- Needed: 50,000 a year of the last idler in a micro servo, the one that drives the output wheel.
- Datum: z = 0, the end face of the gear below, 2.8 mm across, on which it rests.
- Axle: fixed hardened pin, 1.2 mm diameter.
- Driven by a 13-tooth pinion, module 0.2, shifted out 0.36 modules, z = -0.3 to 1.8.
- Drives a 34-tooth wheel, module 0.25, shifted in 0.42 modules, z = 2.0 to 4.8. Both mates turn about one axis 5.5 mm away; 20° pressure angle.
- Room: 4.9 mm radius below z = 3.0; 1.8 mm radius above it; ceiling at z = 5.0.
- Stall: 121 N mm in, 29 N on the input teeth, 87 N on the output teeth, both directions.
- Light weight counts. Hobbing is possible only from module 0.3.
- Runs in grease, about 380 rpm.

The output teeth carry 87 N on a 2.8 mm face. With a form factor of about 0.3 that is 87/(2.8 × 0.25 × 0.3) = 410 MPa at the root, which calls for hardened steel. Both modules are below the hobs' range, so wheel and pinion are metal injection moulded as one piece in 42CrMo4 and tempered to 45 HRC.

The centres give the pinion 10 teeth, shifted out 0.42 modules against undercut. It keeps 0.43 mm of steel round the bore and reaches z = 4.8, the full face of its mate.

The wheel has 43 teeth and a 1.7 mm face. It is shifted in by 0.9 modules, so that its tips clear the driving pinion's root fillets on these short centres.

A ring recess 0.85 mm deep under the wheel saves 0.13 g and evens the section for sintering. It starts at 3.0 mm diameter, which leaves a hub to rest on the gear below. The bore is reamed to 1.215 mm.

CAD program (CadQuery, mm):

```python
"""Third gear."""

import math
import cadquery as cq

LEAD_IN = 0.2
RUNNING = 0.015
PRESSURE_ANGLE, SHIFT = 20, 0.42
MESH_3 = (0.2, 13, 43, 0.36, -0.9, 0.02)  # 56 teeth on the same centres, for a sound rim round the driving pinion's bore; the wheel's tips clear that pinion's fillets
MESH_4 = (0.25, 10, 34, SHIFT, -SHIFT, 0.02)
THIRD_FACE = 1.7
THIRD_L = 4.8
PIN_D = 1.2
WEB_HUB_D, WEB_RIM_D = 3.0, 5.8  # recess under the wheel, half its face deep


def polar(radius, degrees):
    return radius * math.cos(math.radians(degrees)), radius * math.sin(math.radians(degrees))


def teeth(module, count, shift, thinning=0.0):
    """Involute spur teeth; a tooth stands on +X."""
    alpha, pitch_r, step = math.radians(PRESSURE_ANGLE), module * count / 2, 360 / count
    base_r, root_r, tip_r = pitch_r * math.cos(alpha), pitch_r - module * (1.25 - shift), pitch_r + module * (1 + shift)
    thickness = module * (math.pi / 2 + 2 * shift * math.tan(alpha)) - thinning

    def half(r):
        at = math.acos(min(base_r / r, 1))
        return math.degrees(thickness / (2 * pitch_r) + math.tan(alpha) - alpha - math.tan(at) + at)

    foot_r = max(base_r, root_r + 0.2 * module)
    mid_r = (foot_r + tip_r) / 2
    outline = cq.Workplane("XY").moveTo(*polar(foot_r, -half(foot_r)))
    for k in range(count):
        a = k * step
        outline = (
            outline
            .threePointArc(polar(mid_r, a - half(mid_r)), polar(tip_r, a - half(tip_r)))
            .threePointArc(polar(tip_r, a), polar(tip_r, a + half(tip_r)))
            .threePointArc(polar(mid_r, a + half(mid_r)), polar(foot_r, a + half(foot_r)))
            .threePointArc(polar(root_r, a + step / 2), polar(foot_r, a + step - half(foot_r)))
        )
    return outline.close()


def pinion_teeth(mesh):
    return teeth(mesh[0], mesh[1], mesh[3])


def wheel_teeth(mesh):
    return teeth(mesh[0], mesh[2], mesh[4], mesh[5])


def web_recess():
    return cq.Workplane("XY").circle(WEB_RIM_D / 2).circle(WEB_HUB_D / 2)


wheel = MESH_3
face = THIRD_FACE
pinion = MESH_4
length = THIRD_L
axle = PIN_D
recessed = True

gear = wheel_teeth(wheel).extrude(face).union(pinion_teeth(pinion).extrude(length))
if recessed:
    gear = gear.cut(web_recess().extrude(face / 2))
gear = (
    gear.faces("<Z")
    .workplane(origin=(0, 0, 0))
    .cskHole(axle + RUNNING, axle + 2 * LEAD_IN, 90)
)

result = gear
```
